The lower wheel of a woodworking bandsaw runs behind this hinged door, which must keep hands off a band moving at 18 m/s, hold the sawdust in and open to 98°. Measured from the hinge pin (x towards the latch, y to the rear) and from the floor, it covers an opening from x = 16 to 548 mm and up to z = 775 mm in a frame face at y = 2.5 mm, above a base that projects forward at z = 47 mm. The hinge leaf, 16 mm wide, seats at y = -2.5 mm with five M4 screws at x = 11 mm, 153 mm apart from z = 114 mm; an M4 latch stud stands on the free side at x = 572, y = -9.5, z = 518 mm; an interlock key faces the frame on two M3 screws at x = 557, z = 428 and 448 mm; dust plates inside need 31 mm of depth, and 500 doors are made a year.

Hinge, key and stud sit on different faces, so the door is a pan folded from one 2 mm DC01 sheet, laser-cut with its holes and tapped after folding. The M4 hole for the stud ends 1 mm from the bend's radius and the five for the hinge end 2.5 mm from it; within about 4 mm, twice the sheet, folding pulls a hole oval. These six are therefore laser-cut as 2 mm pilots and drilled to 3.3 mm after folding, before they are tapped. It measures 569.5 x 758 mm and starts at z = 53 mm, 6 mm above the base.

The depth of 35 mm is the 31 mm for the dust plates plus the face and the return behind them. Both sides are folded back and returned by 20 mm. The hinge side's return gives the 16 mm leaf a flat seat, and the latch side's return carries the key. The side wall between face and return takes the latch stud. These folds also stiffen the tall edges, which a flat 2 mm sheet would leave limp.

Top and bottom stay open for separate end plates, so all four folds run straight from end to end. The blank is about 665 x 758 x 2 mm, or 7.9 kg, which the long hinge spreads over five screws.

CAD program (CadQuery, mm):

```python
"""Lower door."""

import cadquery as cq

SIDE = 306
WALL = 3
HINGE_X, DOOR_GAP, DOOR_D, DOOR_T, DOOR_LIP = -266, 5, 35, 2, 20
DOOR_W = SIDE - HINGE_X
DOOR_BACK, DOOR_FRONT, DOOR_EDGE = -DOOR_GAP / 2, -DOOR_GAP / 2 - DOOR_D, 2.5  # from the hinge pin
LOWER_DOOR_Z = (53, 811)
LOWER_HINGE = (424, 668, 5, 153)
LEAF_SCREW = 11
LEAF_STAGGER = 4
LATCH_Z = (1725, 518)
LATCH_STUD_Y = -9.5
DOOR_SWITCH_Z = (1880, 438)
KEY_DROP = 12
KEY_SCREWS = [(-10, 0), (10, 0)]


def block(x, y, z):
    """A box over the spans x, y and z."""
    return cq.Workplane("XY", origin=(x[0], y[0], z[0])).box(x[1] - x[0], y[1] - y[0], z[1] - z[0], centered=False)


def hinge_screws(hinge, stagger):
    _, _, count, pitch = hinge
    return [(k - (count - 1) / 2) * pitch + stagger for k in range(count)]


def door_screws(hinge):
    return [(LEAF_SCREW, hinge[0] + z) for z in hinge_screws(hinge, -LEAF_STAGGER)]


# bent sheet, with lips along both sides of the open back
outside = block((DOOR_EDGE, DOOR_W), (DOOR_FRONT, DOOR_BACK), LOWER_DOOR_Z).edges("|Z").fillet(2 * DOOR_T)
inside = (
    block((DOOR_EDGE + DOOR_T, DOOR_W - DOOR_T), (DOOR_FRONT + DOOR_T, DOOR_BACK - DOOR_T), LOWER_DOOR_Z)
    .edges("|Z")
    .fillet(DOOR_T)
)
opening = block((DOOR_EDGE + DOOR_LIP, DOOR_W - DOOR_LIP), (DOOR_BACK - 2 * DOOR_T, DOOR_BACK), LOWER_DOOR_Z)
door = outside.cut(inside).cut(opening)

# hinge and key screws, through the lips
back = cq.Workplane("XZ", origin=(0, DOOR_BACK, 0))
key_x, key_z = SIDE - WALL - HINGE_X - KEY_DROP, DOOR_SWITCH_Z[1]
door = (
    door.copyWorkplane(back)
    .pushPoints(door_screws(LOWER_HINGE))
    .circle(4 / 2)
    .cutBlind(DOOR_T)
    .copyWorkplane(back)
    .pushPoints([(key_x + y, key_z - x) for x, y in KEY_SCREWS])
    .circle(1.5)
    .cutBlind(DOOR_T)
)

# latch stud, through the free side
door = (
    door.copyWorkplane(cq.Workplane("YZ", origin=(DOOR_W, 0, 0)))
    .pushPoints([(LATCH_STUD_Y, LATCH_Z[1])])
    .circle(4 / 2)
    .cutBlind(-DOOR_T)
)

result = door
```
